Each side of our machine's control cabinet needs a closing panel that also carries a filter fan; with 40 machines a year that makes 80.

The opening is 1,220 long between two posts and 435 high between two horizontal rails. Take its centre as datum. The rails are 45 deep, and their slots, for M5 nuts, run along the middle of that depth, 22.5 behind the frame's outer face. The panel's face should lie 2 behind the frame's face, so that it is protected when the machine is rolled past a doorway.

The fan weighs 0.45 kg. Its body is 123 square and sits in the centre of the panel; four 4.2 tapping screws hold it on a 138 square. They go in from outside, through a rim 6 thick that lies on the panel's face. The panel's own screws must be reached from inside the cabinet. Left and right should be the same piece. The cabinet holds 230 V, so each panel has an earth lead of its own, on an M5 stud inside, 300 from the centre toward the machine's rear and 137.5 below it.

This is a cover with one light fan on it, so I make a shallow tray from 1.5 mm DC01, laser cut and bent. Flanges 34 deep on all four sides keep the long sheet stiff and reach the rail slots from inside.

The tray is 1,218 long, 1 mm clear at each post. It is 434 high in a 435 opening: it stands on the lower rail, and shims fill the 1 mm above it at the screws. A full-height tray would jam on its coating.

Two 5.5 holes in each long flange, 780 apart, take M5 screws. They sit 20.5 behind the panel's face, which with the 2 mm inset puts them on the slot's centre.

The 125 square opening gives the fan body 1 mm all round, and its four 3.3 holes let the screws cut their own thread. With the 2 mm inset, the fan's 6 mm rim stands 4 mm proud of the frame: the sheet is protected, the fan is not. For a tight doorway, take the fan off first. Holes and opening are symmetrical about the centre, so one cut and bent piece serves both sides.

The coating keeps the panel's screws from earthing it reliably, so the stud is needed. It is welded on before painting, and its flange, 22 across, is kept free of paint. Seen from inside, it goes left of the centre on one panel and right on the other; the cut and bent piece stays the same. With one stud, though, the finished panels are left and right, which misses the brief. Each must get a second stud, 300 to the other side of the centre and at the same height; then either panel fits either side, and the lead goes on the stud nearer the rear. The model leaves the stud out.

The model, in CadQuery:

```python
"""Cabinet side panel, lying on its outer face, z = 0. The origin is the opening's centre; Y is up in the machine, and Z points into the cabinet."""

import cadquery as cq

CLEAR = {5: 5.5}
PILOT = 3.3  # for 4.2 sheet metal screws
P = 45
DEPTH = 1400
LEG_Z = 115
DECK_Z = 705
DECK_T = 20
UNDER_DECK = DECK_Z - DECK_T
LEG_L = UNDER_DECK - LEG_Z
SIDE_L = DEPTH - 4 * P
CABINET_H = LEG_L - 3 * P
T, PANEL_D, PANEL_INSET = 1.5, 34, 2
PANEL_GAP = 1
FAN_CUT, FAN_SCREWS = 125, 138


def channel(plane, low, high, depth, length, t=T):
    """A sheet with two opposite edges folded up, its outer faces at low and high."""
    return (
        plane.moveTo(low, depth)
        .lineTo(low, 2 * t)
        .tangentArcPoint((2 * t, -2 * t))
        .lineTo(high - 2 * t, 0)
        .tangentArcPoint((2 * t, 2 * t))
        .lineTo(high, depth)
        .lineTo(high - t, depth)
        .lineTo(high - t, 2 * t)
        .tangentArcPoint((-t, -t))
        .lineTo(low + 2 * t, t)
        .tangentArcPoint((-t, t))
        .lineTo(low + t, depth)
        .close()
        .extrude(length)
    )


def tray(w, h, depth, t=T, gap=0):
    """gap: the side at +y stands so far in."""
    x, y0, y1 = w / 2, -h / 2, h / 2 - gap
    long_sides = channel(cq.Workplane("YZ", origin=(-x + 2 * t, 0, 0)), y0, y1, depth, w - 4 * t, t)
    short_sides = channel(cq.Workplane("XZ", origin=(0, y1 - 2 * t, 0)), -x, x, depth, y1 - y0 - 4 * t, t)
    return long_sides.union(short_sides)


w, h, pitch = SIDE_L - 2, CABINET_H, 780  # width, height of the opening, screw spacing

screw_holes = (
    cq.Workplane("XZ", origin=(0, h / 2, P / 2 - PANEL_INSET))
    .pushPoints([(-pitch / 2, 0), (pitch / 2, 0)])
    .circle(CLEAR[5] / 2)
    .extrude(h)
)
pilots = cq.Workplane("XY").rarray(FAN_SCREWS, FAN_SCREWS, 2, 2).circle(PILOT / 2).extrude(T)
window = cq.Workplane("XY").rect(FAN_CUT, FAN_CUT).extrude(T).edges("|Z").fillet(3)

result = tray(w, h, PANEL_D, gap=PANEL_GAP).cut(screw_holes).cut(pilots).cut(window)
```
